At the rear of an actuator's screw, a locknut must clamp the inner ring of the main bearing, but the nut is smaller than the ring's bore. This part bridges the two. Datum: the ring's rear face.

- Screw: M17 × 1, passes through.
- Locknut: 28 mm diameter, 0.5 mm chamfer, bears from behind.
- Bearing inner ring: 30 mm bore with a 0.8 mm edge, 44 mm outside. The shaft inside it ends 0.8 mm short of the datum.
- The bearing's seal starts at 44 mm and must not be touched.
- Clamp force 14 kN; allow 18 kN when the actuator also pulls its full load.
- It turns with the screw at up to 3,500 rpm, and both faces must be parallel.
- One per actuator, 600 a year.

Nut and ring don't overlap, so the clamp force bends the washer like a dish. That bending settles the thickness and the steel.

Between the middles of the two contact faces, 22.6 and 34.3 mm in diameter, the lever is 5.9 mm. For a ring 5 mm thick with a 17.2 mm bore and 38 mm outside, 18 kN then gives about 590 MPa at the bore. Pre-hardened 42CrMo4 yields at about 750 MPa in this size, and mild steel would yield well before that load. As the washer dishes, the contacts move closer together, so the true stress is lower.

The 38 mm outside covers the ring's face out to 37 mm and stays clear of the seal. The 17.2 mm bore slides over the screw's thread. It is turned and parted from bar, then faced parallel, because a tilted face would bend the screw. All edges have 0.5 mm chamfers.

The part in build123d (millimetres):

```python
"""Thrust washer."""

from build123d import *

LEAD_IN = 0.5
WASHER_D, WASHER_BORE, WASHER_T = 38, 17.2, 5


def half_section(*corners):
    """The sketch of a turned piece, from its corners: (diameter, z) or (diameter, z, chamfer)."""
    with BuildSketch(Plane.XZ) as sketch:
        Polygon(*[(d / 2, z) for d, z, *_ in corners], align=None)
        for d, z, *size in corners:
            if size:
                chamfer(sketch.vertices().sort_by_distance((d / 2, z, 0))[0], size[0])
    return sketch.sketch


def ring_section(bore, outside, length, z=0, edge=0):
    size = (edge,) if edge else ()
    return half_section((bore, z, *size), (outside, z, *size), (outside, z + length, *size), (bore, z + length, *size))


with BuildPart() as washer:
    revolve(ring_section(WASHER_BORE, WASHER_D, WASHER_T, edge=LEAD_IN), Axis.Z)

result = washer.part
```
